One end of a worm's bearing block must be closed by a piece that holds a screwed adjuster, M25 × 1.5, in line with the worm and lets it be locked once set. The block's end face is 33 wide, with four M3 threads at ±12 by ±12 round the axis and a 26 mm bore whose bearing lies 2 mm below the face; a plate runs 24 below the axis. The worm pushes on the adjuster with up to 1.33 kN, outdoors, and 100 are made a year.

All the thrust passes from the adjuster's thread into four screws, 1,330 / 4 = 333 N each. A square of 6061, 33 × 33 and 8 thick, gives the M25 × 1.5 thread more than five turns and keeps 4 mm of metal beside it. It matches the block's width and stays 7.5 clear of the plate below.

The cover seats on the block's face and leaves the bearing alone. Bearing preload is then set by the adjuster and not by how hard the cover's screws are pulled. For that the thread has to be square to the seat, so both are milled in the same set-up.

An M4 hole runs in from one edge at mid-thickness and meets the thread. A soft-tipped set screw there locks the adjuster without hurting it.

The part in build123d (millimetres):

```python
"""Worm cover. It seats on the worm block, clear of the bearing, and carries the adjuster and the set screw that locks it."""

from build123d import *

UP = (0, 0, 1)
AFT = (0, 1, 0)
SIDES = (1, -1)
HANGING = (Align.CENTER, Align.CENTER, Align.MAX)
CLEAR = {3: 3.4, 4: 4.5, 5: 5.5, 6: 6.6}
M25_FINE = (25, 1.5)


def pairs(u, v):
    return [(a * u, b * v) for a in SIDES for b in SIDES]


WORM_BLOCK_W = 33
WORM_COVER_T = 8
WORM_COVER_SCREWS = pairs(12, 12)


def seats(points, out=UP):
    """A place at each point, with its Z pointing out of the face."""
    return [Plane(p, z_dir=out).location for p in points]


def at_z(points, z, out=UP):
    return seats([(x, y, z) for x, y in points], out)


def at_y(points, y, out=AFT):
    return seats([(x, y, z) for x, z in points], out)


def outline(points, plane=Plane.XY):
    """A sketch through the points; a third number rounds that corner."""
    with BuildSketch(plane) as sketch:
        Polygon(*(p[:2] for p in points), align=None)
        for u, v, r in (p for p in points if len(p) == 3):
            fillet(sketch.vertices().sort_by_distance((u, v, 0))[0], r)
    return sketch.sketch


def window(x0, x1, y0, y1, r=6):
    return outline([(x0, y0, r), (x1, y0, r), (x1, y1, r), (x0, y1, r)])


def drill(places, d, depth, lead_in=0):
    with Locations(*places):
        Cylinder(d / 2, depth, align=HANGING, mode=Mode.SUBTRACT)
        if lead_in:
            Cone(d / 2, d / 2 + lead_in, lead_in, align=HANGING, mode=Mode.SUBTRACT)


half = WORM_BLOCK_W / 2
with BuildPart() as cover:
    extrude(window(-half, half, -half, half, 3), WORM_COVER_T)
    drill(at_z([(0, 0)], WORM_COVER_T), M25_FINE[0], WORM_COVER_T)
    drill(at_z(WORM_COVER_SCREWS, WORM_COVER_T), CLEAR[3], WORM_COVER_T)
    drill(at_y([(0, WORM_COVER_T / 2)], half), 4, half)

result = cover.part
```
